We need the hub that ties a motor's shaft to its brake disc. The disc must slide freely along it by 0.2 mm and pass on torque both ways; allow for 25 N m, when the motor drives against a closed brake.

Positions run rearward from a 30 mm shaft shoulder that the hub butts against. The shaft is 24.98 mm, with a key 8 mm wide and 20 mm long, centred at 11 mm and standing 3 mm proud. A circlip holds the hub at 22 mm.

The disc is 2.66 mm thick and lies from 13.7 to 16.4 mm with the brake closed. Its bore has 16 straight-sided grooves, 43.1 mm across their floors and 38.1 mm across the lands. They are 4.8 mm wide at the lands and 3.4 mm at the floors, with 0.8 mm corners. From 17.8 mm on, the hub passes through a plate with a 38 mm bore. At assembly the hub enters the disc rear end first. 12,000 a year, running dry.

A spline and a keyway in one short part would mean two cutting operations. Pressed and sintered steel gives both straight from the die, and only the bore is ground, to 25 mm.

The 16 teeth are 42.9 mm over the tips and 37.9 mm at the roots, 0.1 mm smaller all round than the disc's grooves, so the disc slides. At 25 N m each flank carries 77 N, about 20 MPa on the straight part if all teeth share.

The teeth stop at 17 mm, because they would not pass the plate's 38 mm bore. Behind them a plain 35 mm neck runs to the circlip with 1.5 mm of clearance. The wall is thinnest there, 1.3 mm at the keyway's corners.

The teeth are chamfered at their rear end to find the disc. The chamfer ends in a small flat, because a punch with a feather edge would chip. The bore has a lead-in at the front.

The model, in CadQuery:

```python
"""Brake hub."""

import math
import cadquery as cq

LEAD_IN = 0.5
SPLINES = 16
SPLINE_ROOT = 38
SPLINE_TIP = 43
HUB_L = 22
HUB_TEETH_L = 17
HUB_BORE = 25
HUB_NECK_D = 35
HUB_KEYWAY = 3.3
KEY_W = 8


def polar(radius, angle):
    return radius * math.cos(math.radians(angle)), radius * math.sin(math.radians(angle))


def spline():
    """The straight-flanked spline."""
    root, tip, step = SPLINE_ROOT / 2, SPLINE_TIP / 2, 360 / SPLINES
    tooth = ((root, -0.31 * step), (tip, -0.19 * step), (tip, 0.19 * step), (root, 0.31 * step))
    points = [polar(radius, angle + step * k) for k in range(SPLINES) for radius, angle in tooth]
    return cq.Sketch().polygon(points + points[:1]).vertices().fillet(0.8)


tip = SPLINE_TIP / 2
foot = HUB_TEETH_L - LEAD_IN  # the teeth lead into the disc; their chamfer ends in a flat for the punch
lead = (
    cq.Workplane("XZ")
    .polyline([(tip - 1.2, HUB_TEETH_L), (tip - 0.3, foot), (tip + 1, foot), (tip + 1, HUB_TEETH_L)])
    .close()
    .revolve(360, (0, 0), (0, 1))
)

# The DIN 6885 keyway
key_h = HUB_BORE / 2 + HUB_KEYWAY
keyway = (
    cq.Workplane("XY")
    .center(0, key_h / 2)
    .rect(KEY_W + 0.04, key_h)
    .extrude(HUB_L)
    .edges("|Z")
    .fillet(0.3)
)

hub = (
    cq.Workplane("XY")
    .placeSketch(spline())
    .extrude(HUB_TEETH_L)
    .cut(lead)
    .union(cq.Workplane("XY").circle(HUB_NECK_D / 2).extrude(HUB_L))
    .faces(">Z")
    .workplane(origin=(0, 0, HUB_L))
    .hole(HUB_BORE)
    .faces("<Z")
    .edges(cq.selectors.RadiusNthSelector(-1))
    .chamfer(LEAD_IN)  # leads onto the shaft
    .cut(keyway)
)

result = hub
```
